On a 25 mm hollow shaft in a robot's elbow, a gear has to stand a fixed 8 mm from a ball bearing. Design the piece between them; we build 400 robots a year, with one in each.

The gear's hub is 42 mm across where the piece touches it. The bearing is 25 x 32 x 4 mm, and the piece may touch only its inner ring, which is 27.2 mm across. Shaft, gear, piece and inner ring all turn together, at up to 2,740 rpm, in oil. The last 2 mm before the bearing lie inside the 32 mm bore of another gear, which turns at a different speed. The piece carries no drive torque, only light end load while the stack is pushed together.

The inner ring allows only 27 mm across, and over a 25.1 mm bore that would leave a wall of 0.95 mm, easily bent in handling. So I use that diameter only where it is needed: the last 1 mm next to the bearing is 27 mm, and the other 7 mm are 29, which doubles the wall.

At 29 mm the piece still clears the other gear's bore by 1.5 mm all round. The 25.1 mm bore slides over the shaft without a press.

Length matters most, as it sets the gear's place. The bore needs limits too, 25.1 to 25.2 mm: at the usual ±0.2 mm it could come out at 24.9 and not go over the shaft. Turning faces one end and parts off the other, square to the bore, in one chucking. Free-cutting steel is strong enough for the light end load, and the oil keeps it from rusting.

The model, in CadQuery:

```python
"""Tube spacer."""

import cadquery as cq

TUBE_SPACER_LONG = 8
TUBE_SHOULDER = 27
edge = 0.3

result = (
    cq.Workplane("XY")
    .circle(29 / 2)
    .extrude(TUBE_SPACER_LONG - 1)
    .edges("%CIRCLE")
    .chamfer(edge)
    .faces(">Z")
    .workplane()
    .circle(TUBE_SHOULDER / 2)
    .extrude(1)
    .faces(">Z")
    .edges()
    .chamfer(edge)
    .faces(">Z")
    .workplane()
    .hole(25.1)
    .edges("%CIRCLE")
    .edges(cq.selectors.RadiusNthSelector(0))
    .chamfer(edge)
)
```
